- The dark face of a camera head, which carries camera, night lamp and their windows. 50 a year.
- Datum: the lens axis, and the front of the camera board (0, forward positive).
- Camera: 12 g, M2 screws from behind on 21 x 12.5 mm; its lens holder, 15 mm square, reaches to 4; its 14 mm barrel ends at 15.3, the glass at 16.8. View 120° x 80°.
- Lamp board: front at 8.5, M2 screws at x = ±9, 17 mm below the axis.
- Head shell: a rib at 6 takes two M2 screws from behind at x = ±11, 17.5 mm above the axis.
- Opening in the head shell: 52 x 44.5 mm, centred 1 mm below the axis, with corners of 3.5 mm radius above and 7.5 mm below. Its front plane is at 20 on the axis and leans back 4° at the top. The rim glued on in front of that plane leaves 51.8 x 44.3 mm open.
- Windows, glued from the front: a disc 23 x 1 mm on the axis, and an oblong 10.5 x 4.4 x 2 mm, 18.5 mm below.
- Nods at up to 180°/s; no stray light into the lens.

Three sets of pillars behind and stepped seats in front make this a print: black resin, face up, unpainted.

The floor is 2 mm thick, with its front at 15. A 1.2 mm rim runs forward from it to the leaning front plane and fills the opening with 0.2 mm to spare all round.

Pillars 5.8 mm across reach back to the three mounting planes: 13 mm long for the camera, 7 mm for the head's rib and 4.5 mm for the lamp board. They can't be much thicker: the camera's four pass its lens holder with 0.1 mm to spare on each side. Each holds a bonded M2 brass insert, because screws cut straight into resin would not last.

A 32 mm ring round the lens seats the glass disc at 19 to 20 and stands 0.8 mm prouder, so that the ring meets a scratch first. Behind the glass an 11 mm aperture opens in a cone to 21 mm, which keeps the wide view clear and stray light out. The oblong window has its own raised frame.

CAD program (build123d, mm):

```python
"""Face plate. The sunk black face, with the stepped lens ring and the oblong window of the infrared lamp.

Drawn in its place on the robot: forward is -y and up is z. The lens axis lies at x = 0, z = 251, and the front of the camera board at y = -15.
The sizes of tracks, hatch, drum and other far pieces serve only the robot's common table of screws, from which this part's inserts get their places.
"""

import math
from build123d import *

ADD = Mode.ADD
CUT = Mode.SUBTRACT
SIDES = (1, -1)
GAP = 0.2  # between printed pieces
SHEET = 2.28  # aluminium plates
BEND_R = 3.0
PCB = 1.6
INSERT = {3: (4.6, 5, 7.5), 2: (3.2, 4, 5.3)}  # bonded brass inserts by thread: diameter, length, and the depth that a screw may reach
BOSS_SMALL = 5.8
BELLY_Z = 20
WAIST_Z = 77
RING_Z = 191
TOP_SCREWS = ((28, -66), (58, -39), (45, 66))  # on each side, up into the deck
WAIST_SCREWS = ((42, -73), (40, 79))  # on each side, up through the tub
LUG_T, DECK_BOSS_Z, WAIST_SEAT_Z = 4, 202, 74
TEETH, ROWS = 14, 35
WHEEL_R = 28.5
CARCASS = 2.8
TRACK_R = 34.5
CORD_R = WHEEL_R + CARCASS / 2
PITCH = 2 * math.pi * CORD_R / TEETH
WHEELBASE = PITCH * (ROWS - TEETH) / 2
TRACK_X, TRACK_Y, AXLE_Z = 93, 22, TRACK_R
DRIVE_Y, IDLER_Y = TRACK_Y - WHEELBASE / 2, TRACK_Y + WHEELBASE / 2
ROAD_R = 12
ROAD_SPAN = 22
ROAD_Z = AXLE_Z - WHEEL_R + ROAD_R  # under the belly, so that a key reaches the cover's screws
AXLES = ((IDLER_Y, AXLE_Z), (TRACK_Y - ROAD_SPAN, ROAD_Z), (TRACK_Y + ROAD_SPAN, ROAD_Z))
WASHER_T = 0.5
FRAME_X, FRAME_R = 69.2, 19.5  # inner face
FRAME_OUT = FRAME_X + SHEET
TENSIONER = (10, 5, 13)
DRAW_IN = 6.5
FOOT_SPAN = 42
FOOT_X = 47
FOOT_Z = 24.8
FEET = [(s * FOOT_X, TRACK_Y + k * FOOT_SPAN) for s in SIDES for k in (-1, 1)]
COVER_X = 110.6
COVER_BOSS = 7
COVER_REST = (0, 12.5)
MOTOR_HOLES = 17
SNOUT_FLANGE = (39, 3.8)
SNOUT_SCREW_R = 16.2
SPROCKET_NOSE = 11
CAP_SCREW_R = 17.5
CHASSIS_Z = 48
BOARD_Z, COMPUTER_Z = CHASSIS_Z + 8, CHASSIS_Z + 18  # the computer's upper USB sockets stand above the track's arch
CARRIER_Y = -28
CARRIER_HOLES = (94, 58)
COMPUTER_AT, COMPUTER_HOLES, STACK_GAP = (9, 43), (58, 49), 16  # middle of the Raspberry Pi hole pattern
BATTERY_Y = 20
DOOR_T = 1.52
DOOR_TOP = BELLY_Z + 2
DOOR_SCREWS = [(s * 27, BATTERY_Y + k * 49) for s in SIDES for k in SIDES]
PANEL_Y = 92
PANEL_Z = 60
FAN_X = 3
FAN_HOLES = 20
FAN_SCREWS = [(FAN_X + s * FAN_HOLES / 2, PANEL_Z + FAN_HOLES / 2) for s in SIDES]
DOCK_POST, DOCK_POSTS = 60, [(s * 57, y) for s in SIDES for y in (-11, 51)]
TOP_BOARD_AT = (-56, 12)
TOP_BOARD_Z = 198
TOP_BOARD_HOLES = 55
BAR_Z = 45
LAMP_Y = -94
LAMP_HOLES = 58
GRILLE_AT, GRILLE_ANGLE = (76, -79.1, 113), 54
GRILLE_BACK = -8.5
GRILLE_SCREW_R = 22
SEAT_T = 2
CUP_L = 19.7
HATCH_Y = 20
FRAME_EARS = ((83.5, -38, 103), (77.5, -38, 169), (70, 79, 103), (63, 79, 169))
LATCH_Z = 148
LATCH_BACK = 79
KEEPER_T = 1.52
KEEPER_SCREWS = [(-12, LATCH_Z + k * 8) for k in SIDES]
SPOUT_WALL = 3
TRAY_Z = 76
SPOUT_EARS = [(s * 38.5, -90) for s in SIDES]
DRUM_Y = HATCH_Y
POCKETS = 12
STEPPER_Z = CHASSIS_Z + SHEET + DOCK_POST
STEPPER_OFFSET = 8
STEPPER_EARS = 35
FEED_MODULE = 1.5
FEED_TEETH = POCKETS
FEED_SHIFT = 0.5
STEPPER_X = -FEED_MODULE * (FEED_TEETH + 2 * FEED_SHIFT)  # the gears stand a little apart, for the play of rails and spindle
DRUM_Z = STEPPER_Z + 10.5
DETENT_T = 1.5
DETENT_SCREWS = [(46, 0), (57, 0)]
SPINDLE_DROP = 5
TABLE_UNDER = 221
NECK_TOP = 225.5
PAN_BEARING, PAN_BEARING_Z = (30, 42, 7), 205  # ball bearing 6806
PAN_FLANGE = (33, 2.5)
PAN_SCREW_R = 12
MODULE = 1
PAN_TEETH = 40
GEAR_W = 6
GEAR_COLLAR = 3
GEAR_Z, PINION_Y, PINION_TURN = PAN_BEARING_Z - GEAR_COLLAR - GEAR_W, -MODULE * PAN_TEETH, 180 / PAN_TEETH
HOUSING_FLANGE = (59.5, 2.3)
HOUSING_SCREW_R = 26.8
SERVO_EARS_Z, SERVO_PLATE_T, SERVO_MID, SERVO_HOLES, HORN_HOLES = GEAR_Z - 14, 3.04, 10, (48, 10), 14  # standard servo
SERVO_POSTS = ((-27, PINION_Y), (43, PINION_Y - 10), (43, PINION_Y + 10))
FACE_Y, FACE_LEAN, LENS_Z = -35, 4, 251  # where the shell ends at the height of the lens
BEZEL = (57, 49.5, 6, 10)
BEZEL_Z = 250
BEZEL_W = 2.6
FLANK_Z = (234, 262)
RECESS_Y, LENS_RING, LENS_GLASS, EYE_Z, EYE = -30, 32, 23, 232.5, (10.5, 4.4)
CAMERA_Y = -15
CAMERA_HOLES = (21, 12.5)
EYE_BOARD_Y = -23.5
EYE_HOLES = 18
EYE_BOARD_Z, FACE_SCREWS, FACE_RIB_Y = 234, [(s * 11, 268.5) for s in SIDES], -21
HEAD_SCREWS = [(s * 31, 8) for s in SIDES]
TILT_Y = 26
TILT_Z = 250
YOKE_X = 20
YOKE_Z = NECK_TOP - 2
YOKE_SCREWS = [(s * 14, 15) for s in SIDES]
CHEEK_OUT = YOKE_X + 5
PLATE_T = 3
PLATE_SCREWS = ((15, 243), (15, 254.5))
MICRO_EARS_X, MICRO_MID, MICRO_HOLES = 6, TILT_Z - 5.2, 28  # MG90S
CLUTCH_T = 1  # the wave washer as it sits; it is 1.6 high when free
BUSH_X = YOKE_X - 0.6
BUSH_FLANGE = (11, 1)
BUSH_L = CHEEK_OUT + CLUTCH_T - BUSH_X


def rod(d, start, end, mode=ADD):
    """A cylinder from one point to another."""
    way = Vector(end) - Vector(start)
    add(Solid.make_cylinder(d / 2, way.length, Plane(start, z_dir=way)), mode=mode)


def turned(*profile, angles=(0, 360), mode=ADD):
    """A body of revolution about z through (radius, height) points."""
    with BuildSketch(Plane.XZ.rotated((0, 0, angles[0]))) as section:
        Polygon(*profile, align=None)
    revolve(section.sketch, Axis.Z, angles[1] - angles[0], mode=mode)


def polar(r, count, start=0):
    return [(r * math.cos(a), r * math.sin(a)) for a in (math.radians(start + 360 * k / count) for k in range(count))]


def grid(size, at=(0, 0)):
    return [(at[0] + i * size[0] / 2, at[1] + k * size[1] / 2) for i in SIDES for k in SIDES]


def both(spots):
    return [(s * x, y) for s in SIDES for x, y in spots]


def facing(at, z_dir, x_dir=None):
    """A place whose z points along z_dir."""
    return Location(Plane(at, x_dir=x_dir, z_dir=z_dir))


def rounded(left, right, low, high, radii):
    """A rectangle with its own radius at each corner: lower left, lower right, upper right, upper left."""
    with BuildSketch() as shape:
        corners = ((left, low), (right, low), (right, high), (left, high))
        Polygon(*corners, align=None)
        for corner, r in zip(corners, radii):
            if r:
                fillet(shape.vertices().sort_by_distance((*corner, 0))[0], r)
    return shape.sketch


def prism(shape, plane, start, end):
    """A flat shape laid on a plane and drawn out from start to end along its normal."""
    return Solid.extrude(plane.offset(start) * shape.face(), plane.z_dir * (end - start))


def insert_seats(piece):
    """The holes for a piece's inserts, each with a shoulder and room for the screw's tip."""
    for size, (d, length, depth) in INSERT.items():
        for place in [place for place, host in inserts(size) if host == piece]:
            for across, deep in ((d + 0.1, length), (size + 0.4, depth)):
                rod(across, place.position, (place * Pos(0, 0, -deep)).position, CUT)


FACE = Plane((0, FACE_Y, LENS_Z), x_dir=(1, 0, 0), z_dir=(0, -math.cos(math.radians(FACE_LEAN)), math.sin(math.radians(FACE_LEAN))))
DRAW_ROOT = WHEELBASE / 2 + FRAME_R
SNOUT_SPOTS = polar(SNOUT_SCREW_R, 3)
CAP_SCREWS = polar(CAP_SCREW_R, 3)
STUB_L = COVER_X - COVER_BOSS - FRAME_OUT
CARRIER_SPOTS, COMPUTER_SPOTS = grid(CARRIER_HOLES, (0, CARRIER_Y)), grid(COMPUTER_HOLES, COMPUTER_AT)
TOP_BOARD_SPOTS = [(TOP_BOARD_AT[0], TOP_BOARD_AT[1] + s * TOP_BOARD_HOLES / 2) for s in SIDES]


def at_grille(side, depth=0):
    """The grille's place on one front corner; z points out of the body."""
    x, y, z = GRILLE_AT
    s, c = math.sin(math.radians(GRILLE_ANGLE)), math.cos(math.radians(GRILLE_ANGLE))
    return facing((side * x, y, z), (side * s, -c, 0), (c, side * s, 0)) * Pos(0, 0, depth)


STEPPER_SPOTS = [(STEPPER_X - STEPPER_OFFSET, DRUM_Y + s * STEPPER_EARS / 2) for s in SIDES]
PAN_SCREWS, HOUSING_SCREWS = polar(PAN_SCREW_R, 3, 270), polar(HOUSING_SCREW_R, 3, 90)
SERVO_SPOTS = grid(SERVO_HOLES, (SERVO_MID, PINION_Y))
PAN_HUB_SHOULDER = GEAR_W + GEAR_COLLAR + PAN_BEARING[2]
PAN_HUB_TOP = PAN_HUB_SHOULDER + PAN_FLANGE[1]
HORN_SPOTS = polar(HORN_HOLES / 2, 4, 45)
MICRO_SPOTS = [MICRO_MID + s * MICRO_HOLES / 2 for s in SIDES]


def bezel_outline(grow=0):
    w, h, upper, lower = BEZEL
    mid = BEZEL_Z - LENS_Z
    return rounded(-w / 2 - grow, w / 2 + grow, mid - h / 2 - grow, mid + h / 2 + grow, [r + grow for r in (lower, lower, upper, upper)])


def ahead(shape, y0, y1):
    """A shape about the lens, drawn out along y."""
    return prism(shape, Plane((0, 0, LENS_Z), x_dir=(1, 0, 0), z_dir=(0, -1, 0)), -y1, -y0)


CAMERA_SPOTS = grid(CAMERA_HOLES, (0, LENS_Z))


def eye_outline(grow=0):
    w, h = EYE[0] / 2 + grow, EYE[1] / 2 + grow
    return rounded(-w, w, EYE_Z - LENS_Z - h, EYE_Z - LENS_Z + h, [1.5 + grow] * 4)


MOTOR_SPOTS = polar(MOTOR_HOLES / 2, 2, 90)
UP = (0, 0, 1)
DOWN = (0, 0, -1)
LEFT = (1, 0, 0)
RIGHT = (-1, 0, 0)
REAR = (0, 1, 0)
FLIP = Rot(180, 0, 0)


def outboard(side, x, y=TRACK_Y, z=AXLE_Z):
    """A place on one track unit, x from the robot's middle."""
    return facing((side * x, y, z), (side, 0, 0), (0, side, 0))


def aft(x, y=TRACK_Y, z=AXLE_Z):
    """A place on each track unit, with its x toward the rear on both."""
    return [facing((s * x, y, z), (s, 0, 0), REAR) for s in SIDES]


def on_axles(x, axles=AXLES):
    return [outboard(s, x, y, z) for s in SIDES for y, z in axles]


def round_sprockets(x, spots):
    return [place * Pos(*spot) for place in aft(x, DRIVE_Y) for spot in spots]


def level(spots, z, way=UP):
    return [facing((x, y, z), way, LEFT) for x, y in spots]


def upright(spots, y, way):
    return [facing((x, y, z), way, LEFT) for x, z in spots]


REST = (TRACK_Y + COVER_REST[0], AXLE_Z + COVER_REST[1])
DRAW_SPOTS, DRAW_Y = both([(FRAME_X - DRAW_IN, AXLE_Z)]), TRACK_Y + DRAW_ROOT + BEND_R
DRUM, HAT_Z, SEAT = Pos(0, DRUM_Y, DRUM_Z), COMPUTER_Z + PCB + STACK_GAP, GRILLE_BACK - SEAT_T
SCREWS = {
    "Motor screw": ("ISO7380 M3x6", [outboard(s, FRAME_OUT, DRIVE_Y) * Pos(*spot) for s in SIDES for spot in MOTOR_SPOTS]),
    "Snout screw": ("ISO7380 M3x6", round_sprockets(FRAME_OUT + SNOUT_FLANGE[1], SNOUT_SPOTS)),
    "Sprocket screw": ("TAPPING 2.9x9.5", round_sprockets(TRACK_X + SPROCKET_NOSE + SHEET, CAP_SCREWS)),
    "Idler screw": ("ISO7380 M3x6", aft(FRAME_OUT + STUB_L + WASHER_T, IDLER_Y)),
    "Axle bolt": ("ISO7045 M3x20", [place * FLIP for place in aft(FRAME_X - TENSIONER[0], IDLER_Y)]),
    "Draw screw": ("ISO7045 M3x20", upright(DRAW_SPOTS, DRAW_Y + SHEET, REAR)),
    "Rest screw": ("ISO7045 M3x8", [place * FLIP for place in aft(FRAME_X - WASHER_T, *REST)]),
    "Cover screw": ("ISO4762 M3x40", [place * FLIP for place in on_axles(FRAME_X - WASHER_T, AXLES[1:])]),
    "Foot screw": ("ISO7380 M4x30", level(FEET, FOOT_Z - SHEET, DOWN)),
    "Door screw": ("ISO7380 M3x6", level(DOOR_SCREWS, DOOR_TOP - DOOR_T, DOWN)),
    "Lamp screw": ("ISO4762 M2x6", upright(both([(LAMP_HOLES / 2, BAR_Z)]), LAMP_Y + PCB, REAR)),
    "Fan screw": ("ISO7045 M2.5x16", upright(FAN_SCREWS, PANEL_Y, REAR)),
    "Carrier screw": ("ISO7380 M3x6", level(CARRIER_SPOTS, BOARD_Z + PCB)),
    "Stack screw": ("ISO7045 M2.5x25", level(COMPUTER_SPOTS, HAT_Z + PCB)),
    "Post screw": ("ISO7045 M3x8", level(DOCK_POSTS, CHASSIS_Z, DOWN)),
    "Dock screw": ("ISO7045 M3x10", level(DOCK_POSTS, STEPPER_Z + 5)),
    "Stepper screw": ("TAPPING 2.9x9.5", level(STEPPER_SPOTS, STEPPER_Z - 0.8, DOWN)),
    "Spindle screw": ("ISO7380 M3x6", level([(0, DRUM_Y)], DRUM_Z - SPINDLE_DROP - WASHER_T, DOWN)),
    "Detent screw": ("TAPPING 2.9x6.5", [DRUM * place for place in level(DETENT_SCREWS, -DETENT_T, DOWN)]),
    "Spout screw": ("ISO7045 M3x8", level(SPOUT_EARS, TRAY_Z)),
    "Waist screw": ("ISO7045 M3x8", level(both(WAIST_SCREWS), WAIST_SEAT_Z, DOWN)),
    "Top screw": ("ISO7045 M3x20", level(both(TOP_SCREWS), RING_Z - LUG_T, DOWN)),
    "Top board screw": ("ISO7380 M3x6", level(TOP_BOARD_SPOTS, TOP_BOARD_Z, DOWN)),
    "Grille screw": ("ISO4762 M2x25", [at_grille(s, SEAT - CUP_L) * Pos(*spot) * FLIP for s in SIDES for spot in polar(GRILLE_SCREW_R, 2, 90)]),
    "Hatch screw": ("ISO4762 M2x6", [facing((x - 2, y, z), RIGHT) for x, y, z in FRAME_EARS]),
    "Keeper screw": ("ISO4762 M2x6", [facing((LATCH_BACK - GAP - KEEPER_T, y, z), RIGHT) for y, z in KEEPER_SCREWS]),
    "Housing screw": ("ISO7045 M3x8", level(HOUSING_SCREWS, PAN_BEARING_Z - HOUSING_FLANGE[1], DOWN)),
    "Pan screw": ("ISO7045 M3x25", level(PAN_SCREWS, GEAR_Z, DOWN)),
    "Servo plate screw": ("ISO7045 M3x8", level(SERVO_POSTS, SERVO_EARS_Z, DOWN)),
    "Pan servo screw": ("ISO7380 M3x6", level(SERVO_SPOTS, SERVO_EARS_Z - 2.5, DOWN)),
    "Pinion screw": ("ISO7045 M3x10", [Pos(0, PINION_Y) * Rot(0, 0, PINION_TURN) * place for place in level(HORN_SPOTS, GEAR_Z + GEAR_W)]),
    "Yoke screw": ("ISO7045 M3x8", level(YOKE_SCREWS, TABLE_UNDER, DOWN)),
    "Tilt servo screw": ("TAPPING 2.2x6.5", [facing((MICRO_EARS_X + 2, TILT_Y, MICRO_SPOTS[0]), LEFT)]),
    "Tilt plate screw": ("ISO10642 M3x8", [facing((YOKE_X, y, z), LEFT) for y, z in PLATE_SCREWS]),
    "Horn screw": ("ISO7045 M2.5x12", [facing((BUSH_X + BUSH_L + BUSH_FLANGE[1], TILT_Y, TILT_Z), LEFT)]),
    "Bush screw": ("ISO7045 M3x12", [facing((-BUSH_X - BUSH_L - BUSH_FLANGE[1], TILT_Y, TILT_Z), RIGHT)]),
    "Head screw": ("ISO4762 M2x6", level(HEAD_SCREWS, FLANK_Z[0] - 3, DOWN)),
    "Face screw": ("ISO4762 M2x6", upright(FACE_SCREWS, FACE_RIB_Y + 2, REAR)),
    "Camera screw": ("ISO4762 M2x6", upright(CAMERA_SPOTS, CAMERA_Y + PCB, REAR)),
    "Head board screw": ("ISO4762 M2x6", upright(both([(EYE_HOLES / 2, EYE_BOARD_Z)]), EYE_BOARD_Y + PCB, REAR)),
}
INSERTED = {
    3: {"Door screw": (DOOR_T, "Tub"), "Spout screw": (SPOUT_WALL, "Tub"), "Waist screw": (WAIST_Z - WAIST_SEAT_Z, "Left shell", "Right shell"),
        "Top screw": (DECK_BOSS_Z - RING_Z + LUG_T, "Deck"), "Top board screw": (PCB, "Deck"), "Housing screw": (HOUSING_FLANGE[1], "Deck"),
        "Servo plate screw": (SERVO_PLATE_T, "Deck"), "Pan screw": (PAN_HUB_TOP, "Turntable"), "Yoke screw": (YOKE_Z - TABLE_UNDER, "Yoke"),
        "Tilt plate screw": (PLATE_T, "Yoke"), "Bush screw": (BUSH_L + BUSH_FLANGE[1], "Yoke")},
    2: {"Lamp screw": (PCB, "Tub"), "Hatch screw": (2, "Left shell"), "Keeper screw": (KEEPER_T, "Hatch door"), "Head screw": (3 - GAP, "Head cover"),
        "Face screw": (2, "Face plate"), "Camera screw": (PCB, "Face plate"), "Head board screw": (PCB, "Face plate")},
}


def inserts(size):
    """The place of each insert's mouth, and the piece that it is bonded into."""
    return [(place * Pos(0, 0, -grip), hosts[k * len(hosts) // len(SCREWS[name][1])])
            for name, (grip, *hosts) in INSERTED[size].items() for k, place in enumerate(SCREWS[name][1])]


back, r, glass = RECESS_Y + 2, LENS_RING / 2, LENS_GLASS / 2 + 0.1
with BuildPart() as lens_ring:
    turned((0, 0), (r, 0), (r, 5.2), (r - 0.6, 5.8), (r - 1.8, 5.8), (r - 2.3, 4.6), (glass + 1.4, 4.6), (glass + 1, 5.2), (0, 5.2))
with BuildPart() as lens_bore:
    turned((0, -2), (7.3, -2), (7.3, 0.6), (5.5, 0.6), (5.5, 1.6), (glass - 1, 4), (glass, 4), (glass, 6), (0, 6))
at_lens = facing((0, RECESS_Y, LENS_Z), (0, -1, 0))
with BuildPart() as part:
    add(ahead(bezel_outline(-BEZEL_W - 0.1), -50, back))
    split(bisect_by=FACE.offset(-0.05), keep=Keep.BOTTOM)
    add(ahead(bezel_outline(-BEZEL_W - 1.3), -50, RECESS_Y), mode=CUT)
    add(at_lens * lens_ring.part)
    add(ahead(eye_outline(1.3), RECESS_Y - 2.5, RECESS_Y))
    for spots, end in ((CAMERA_SPOTS, CAMERA_Y), (FACE_SCREWS, FACE_RIB_Y), (both([(EYE_HOLES / 2, EYE_BOARD_Z)]), EYE_BOARD_Y)):
        for x, z in spots:
            rod(BOSS_SMALL, (x, back, z), (x, end, z))
    insert_seats("Face plate")
    add(at_lens * lens_bore.part, mode=CUT)
    add(ahead(eye_outline(0.1), RECESS_Y - 3, RECESS_Y - 0.5), mode=CUT)
    add(ahead(eye_outline(-0.6), RECESS_Y - 1, back), mode=CUT)

result = part.part
```
